Design the forearm link of a welding robot: it carries the wrist in a fork and houses two motors. Origin on the bend axis, x rearward, y along that axis.

- Wrist: 78 wide. At −y, a sleeve with a 65 mm spigot and a 78 mm flange seated at y −50, six M3 on a 71 circle. At +y, a ball bearing 65 × 7 with a 0.5 shim, flush at y 58. A retainer with six M3 on a 71 circle holds them. A second bearing sits on the sleeve, inside the wrist.
- Motors: 40 square, 100 long, lying along y. One enters from −y at x 238.5, one from +y at x 153. Each sits on a plate at y ±58 with M4 screws 60 × 40 apart, and is plugged in from the opposite side.
- Covers on both sides at y ±58 enclose the belts.
- Rear joint at x 432: a 44 mm spigot 4 high, eight M6 threads on a 114 circle, one 6 mm pin. Two 6 mm leads for the motors come through its middle.
- Zero marks: at the bend's zero, a 6 mm gauge pin goes through the +y fork arm at x 33, z −35 into the wrist. The roll's mark is on a plate with two M4 screws, 32 apart, on a flat of the collar at y −69.

Design load: 930 N across the bend axis, from the elbow drive's peak of 612 N m. Every gram loads the joints behind. 300 a year, in spatter and dust.

The link is hollow, long and must be light, so it is sand cast in A356 with cores, collar down. Milling it from solid would waste most of a large block.

The front body is 96 mm deep with 6 mm walls above and below. The fork gap is 81 mm, 1.5 mm clear on each side of the wrist, and is cut back to x 100. Each motor has a 48 × 50 mm window on its own side and a longer one opposite, so that fingers can reach the plugs.

Behind the motors the body becomes a round neck, 90 mm outside and 78 mm inside, with a rib on each side. At the collar the design load gives 930×0.432 = 402 N m. The plain tube, with a section modulus of 31,200 mm³, sees 13 MPa.

The collar is 140 mm across and 15 mm thick. Four of its screw heads are sunk 6 mm; the four beside the ribs stand on spot faces. Both 65 mm seats are bored to H7.

The 6 mm hole for the gauge pin runs from the fork gap into the belt space at +y, and left open it would let in dust and spatter. A silicone rubber plug shuts it, pushed in from the belt side. Its head, 10 mm across and 2 thick, rests on the face at y 58, so that it can't slip through to the wrist. Its stem is 6.3 mm across, to grip, and 15 long; squeezed to 6 mm it grows to 15×(6.3/6)² = 16.5 mm, and ends 1 mm short of the gap in the 17.5 mm arm. The plug comes out only to set the zero, with that side's cover off.

The model, in CadQuery:

```python
"""Forearm."""

import math
import cadquery as cq

FOREARM_LENGTH = 640
PITCH = {2.5: 0.45, 3: 0.5, 4: 0.7, 5: 0.8, 6: 1, 8: 1.25, 10: 1.5, 12: 1.75}
HEAD = {3: 5.5, 4: 7, 5: 8.5, 6: 10, 8: 13, 10: 16}
LINK_DOWEL, ZERO_PIN = (6, 16), 6  # a dowel clocks each link; at an axis's zero, a gauge pin enters a reamed hole in both of its links
HEAD_FACE = 1  # depth of the spot face under a screw's head on a cast skin
RING_BEARING = (50, 65, 7)
BARREL_FRONT = -207
ROLL_PILOT = (44, 4)
FORE_DEPTH, FORE_SIDE, FORE_STRAIGHT, FORE_WALL = 96, 58, 273, 6
FORK_GAP, FORK_ROOT, NECK, NECK_RIB = 81, 100, 90, (100, 14, 34)
COLLAR, COLLAR_THICK, COLLAR_CIRCLE, COLLAR_SCREWS, COLLAR_ROUND = 140, 15, 114, 8, 5
COLLAR_BACK = FOREARM_LENGTH + BARREL_FRONT - 1
DOG, DOG_SCREWS = (14, 48), 32
SIDE_EAR = 12
SIDE_SCREWS = ((-46, 0), *((x, z) for x in (78, 193) for z in (-42, 42)), (315, 0))
BELT_PITCH = 4.5
PULLEY_TEETH = 18
BEND_BELT = 558
TWIST_BELT = 387
BEND_MOTOR_X, TWIST_MOTOR_X = ((belt - PULLEY_TEETH * BELT_PITCH) / 2 for belt in (BEND_BELT, TWIST_BELT))
MOTOR_SLOTS = (60, 40, 4)
MOTOR_WINDOW = (48, 50)
PLUG_WINDOWS = (296, 198)
SLEEVE_FLANGE = (78, 50, 56)
SLEEVE_CIRCLE = 71
SLEEVE_SCREWS = 6
BEND_ZERO, SHIM = (33, 35), 0.5  # the shim is picked from steps of 0.05 so that the retainer nips the two bend bearings by 0.02 to 0.07


def at(way, level, pair):
    """A place whose z points that way; pair gives the other two coordinates."""
    sign = -1 if way[0] == "-" else 1
    if way[-1] == "X":
        return cq.Location(cq.Plane((level, pair[0], pair[1]), (0, 1, 0), (sign, 0, 0)))
    return cq.Location(cq.Plane((pair[0], level, pair[1]), (1, 0, 0), (0, sign, 0)))


def polar(radius, angle):
    return radius * math.cos(math.radians(angle)), radius * math.sin(math.radians(angle))


def circle_of(diameter, count, start=0):
    return [polar(diameter / 2, start + 360 * k / count) for k in range(count)]


def corners(width, height, centre=(0, 0)):
    return [(centre[0] + i * width / 2, centre[1] + j * height / 2) for i, j in ((-1, -1), (1, -1), (1, 1), (-1, 1))]


def cutters(way, level, spots, *profile):
    """Revolves a profile of (diameter, depth) at each spot of a face that looks that way."""
    points = [(0, 0), *((d / 2, -depth) for d, depth in profile)]
    cutter = cq.Workplane("XZ").polyline(points).close().revolve(360, (0, 0, 0), (0, 1, 0)).val()
    return cq.Compound.makeCompound([cutter.moved(at(way, level, p)) for p in spots])


def bore(way, level, spots, d, depth, lead=0):
    """Flat-bottomed or through bores; lead is the chamfer at the mouth."""
    mouth = [(d + 2 * lead, 0), (d, lead)] if lead else [(d, 0)]
    return cutters(way, level, spots, *mouth, (d, depth), (0, depth))


def blind(way, level, spots, d, depth, core, run_out):
    """Blind holes; run_out is how much deeper than its thread or reamed length a hole is drilled."""
    deep = depth + run_out
    return cutters(way, level, spots, (d, 0), (d, depth), (core, depth), (core, deep), (0, deep + 0.18 * core))


def tapped(way, level, spots, m, depth):
    return blind(way, level, spots, m, depth, m - PITCH[m], 3 * PITCH[m])


def reamed(way, level, spots, d, depth):
    return blind(way, level, spots, d, depth, d - 0.2, 1.5)


def stadium(width, half):
    """The forearm's long round-ended outline, extruded to both sides."""
    return cq.Workplane("XZ").center(FORE_STRAIGHT / 2, 0).slot2D(FORE_STRAIGHT + width, width).extrude(half, both=True)


def window(x0, x1, y):
    """A motor window from the middle out to y."""
    return cq.Workplane("XZ").center((x0 + x1) / 2, 0).rect(x1 - x0, MOTOR_WINDOW[1]).extrude(-y).edges("|Y").fillet(4)


COLLAR_SPOTS = circle_of(COLLAR_CIRCLE, COLLAR_SCREWS, 180 / COLLAR_SCREWS)
COLLAR_DOWEL = polar(COLLAR_CIRCLE / 2, 90 / COLLAR_SCREWS)
COLLAR_FRONT, MOTORS_X = COLLAR_BACK - COLLAR_THICK, (BEND_MOTOR_X, TWIST_MOTOR_X)
COLLAR_SUNK = [spot for spot in COLLAR_SPOTS if abs(spot[1]) > FORE_DEPTH / 2]  # only the four heads beside the ribs stand out
COLLAR_FACED = [spot for spot in COLLAR_SPOTS if abs(spot[1]) < FORE_DEPTH / 2]
DOG_FLAT = COLLAR / 2 - 1
DOG_SPOTS = [((COLLAR_FRONT + COLLAR_BACK) / 2, z) for z in (-DOG_SCREWS / 2, DOG_SCREWS / 2)]
SLEEVE_SPOTS = circle_of(SLEEVE_CIRCLE, SLEEVE_SCREWS, 30)
BEARING_DEPTH = RING_BEARING[2] + 2 * SHIM

# the room inside
inside, room_end = FORE_SIDE - 9, FORE_DEPTH / 2 - FORE_WALL
room = (
    cq.Workplane("XZ")
    .moveTo(FORK_ROOT + FORE_WALL, -room_end)
    .lineTo(FORE_STRAIGHT, -room_end)
    .threePointArc((FORE_STRAIGHT + room_end, 0), (FORE_STRAIGHT, room_end))
    .lineTo(FORK_ROOT + FORE_WALL, room_end)
    .close()
    .extrude(inside, both=True)
    .edges()
    .fillet(4)
)
bosses = cq.Workplane("XZ").workplane(offset=FORE_SIDE - 14).pushPoints(SIDE_SCREWS[3:]).circle(13 / 2).extrude(14)
room = room.cut(bosses).cut(bosses.mirror("XZ"))

neck_bore = NECK / 2 - FORE_WALL
pilot_bore = ROLL_PILOT[0] / 2 - 3
room = room.union(
    cq.Workplane("XY")
    .polyline([
        (FORE_STRAIGHT, 0),
        (FORE_STRAIGHT, neck_bore - 4),
        (FORE_STRAIGHT + 46, neck_bore - 4),
        (FORE_STRAIGHT + 56, neck_bore),
        (COLLAR_FRONT - 6, neck_bore),
        (COLLAR_FRONT + 6, pilot_bore),
        (COLLAR_BACK + 5, pilot_bore),
        (COLLAR_BACK + 5, 0),
    ])
    .close()
    .revolve(360, (0, 0, 0), (1, 0, 0))
)
for x, end, y in zip(MOTORS_X, PLUG_WINDOWS, (FORE_SIDE, -FORE_SIDE)):  # a motor goes in from one side, and is plugged in from the other
    room = room.union(window(x - MOTOR_WINDOW[0] / 2, x + MOTOR_WINDOW[0] / 2, -y))
    room = room.union(window(x - MOTOR_WINDOW[0] / 2, end, y))

# the casting
ear = cq.Workplane("XZ").center(*SIDE_SCREWS[0]).circle(SIDE_EAR / 2).extrude(FORE_SIDE, both=True)
neck = (
    cq.Workplane("XY")
    .moveTo(FORE_STRAIGHT, 0)
    .lineTo(FORE_STRAIGHT, NECK / 2)
    .lineTo(COLLAR_FRONT - COLLAR_ROUND, NECK / 2)
    .tangentArcPoint((COLLAR_FRONT, NECK / 2 + COLLAR_ROUND), relative=False)
    .lineTo(COLLAR_FRONT, COLLAR / 2 - COLLAR_ROUND)
    .tangentArcPoint((COLLAR_FRONT + COLLAR_ROUND, COLLAR / 2), relative=False)
    .lineTo(COLLAR_BACK, COLLAR / 2)
    .lineTo(COLLAR_BACK, 0)
    .close()
    .revolve(360, (0, 0, 0), (1, 0, 0))
)
(tip, crest, root), foot = (v / 2 for v in NECK_RIB), NECK / 2 - 5
rib = (
    cq.Workplane("YZ", origin=(FORE_STRAIGHT, 0, 0))
    .polyline([(foot, -root), (tip, -crest), (tip, crest), (foot, root)])
    .close()
    .extrude(COLLAR_FRONT + 1 - FORE_STRAIGHT)
    .faces(">Y")
    .edges("|X")
    .fillet(5)
)
dog = cq.Workplane(origin=(COLLAR_FRONT, -DOG_FLAT, -DOG[0] / 2 )).box(COLLAR_THICK, DOG_FLAT - 60, DOG[0], centered=False) if False else (
    cq.Workplane(origin=(COLLAR_FRONT, -DOG_FLAT, -DOG[1] / 2)).box(COLLAR_THICK, DOG_FLAT - 60, DOG[1], centered=False)
)
dog_flat = cq.Workplane(origin=(COLLAR_FRONT, -COLLAR, -DOG[1])).box(COLLAR_THICK, COLLAR - DOG_FLAT, 2 * DOG[1], centered=False)
fork = (
    cq.Workplane(origin=((FORK_ROOT - FORE_DEPTH) / 2, 0, 0))
    .box(FORK_ROOT + FORE_DEPTH, FORK_GAP, 2 * FORE_DEPTH)
    .faces(">X")
    .edges("|Z")
    .fillet(10)
)
forearm = (
    stadium(FORE_DEPTH, FORE_SIDE)
    .union(ear)
    .union(neck)
    .union(rib)
    .union(rib.mirror("XZ"))
    .union(dog)
    .cut(dog_flat)
    .cut(fork)
    .cut(room)
)

# seats
for tool in (
    bore("-Y", -FORE_SIDE, [(0, 0)], SLEEVE_FLANGE[0] + 1, FORE_SIDE - SLEEVE_FLANGE[1]),  # sleeve recess
    bore("-Y", -SLEEVE_FLANGE[1], [(0, 0)], RING_BEARING[1], SLEEVE_FLANGE[1] - FORK_GAP / 2, 0.5),  # sleeve seat
    bore("+Y", FORE_SIDE, [(0, 0)], RING_BEARING[1], BEARING_DEPTH, 0.5),  # bearing seat
    bore("+Y", FORE_SIDE - BEARING_DEPTH, [(0, 0)], RING_BEARING[1] - 4, FORE_SIDE - BEARING_DEPTH - FORK_GAP / 2),  # trunnion way
    bore("+X", COLLAR_BACK, [(0, 0)], ROLL_PILOT[0], ROLL_PILOT[1] + 1, 0.5),  # shaft pilot
    bore("-X", COLLAR_FRONT, COLLAR_SUNK, HEAD[6] + 0.6, 6),  # sunk heads
    bore("-X", COLLAR_FRONT, COLLAR_FACED, HEAD[6] + 0.6, HEAD_FACE),  # spot faces
):
    forearm = forearm.cut(tool)

# holes
for tool in (
    bore("+X", COLLAR_BACK, COLLAR_SPOTS, 7, COLLAR_THICK),  # collar screws: coarse, so that the back-boring cutter passes
    bore("-Y", -SLEEVE_FLANGE[1], SLEEVE_SPOTS, 3, SLEEVE_FLANGE[1] - FORK_GAP / 2),  # sleeve screws
    tapped("+Y", FORE_SIDE, SLEEVE_SPOTS, 3, 8),  # retainer screws
    tapped("-Y", -DOG_FLAT, DOG_SPOTS, 4, 8),  # dog screws
    reamed("+X", COLLAR_BACK, [COLLAR_DOWEL], LINK_DOWEL[0], 7),  # dowel
    bore("+Y", FORE_SIDE, [(BEND_ZERO[0], -BEND_ZERO[1])], ZERO_PIN, FORE_SIDE - FORK_GAP / 2),  # zero pin: shut by a headed rubber plug from the belt side, except to set the zero
    tapped("-Y", -FORE_SIDE, SIDE_SCREWS, 4, 8),  # cover screws
    tapped("+Y", FORE_SIDE, SIDE_SCREWS, 4, 8),
    bore("-Y", -FORE_SIDE, corners(*MOTOR_SLOTS[:2], (BEND_MOTOR_X, 0)), 4, 9),  # motor plate screws
    bore("+Y", FORE_SIDE, corners(*MOTOR_SLOTS[:2], (TWIST_MOTOR_X, 0)), 4, 9),
):
    forearm = forearm.cut(tool)

result = forearm
```
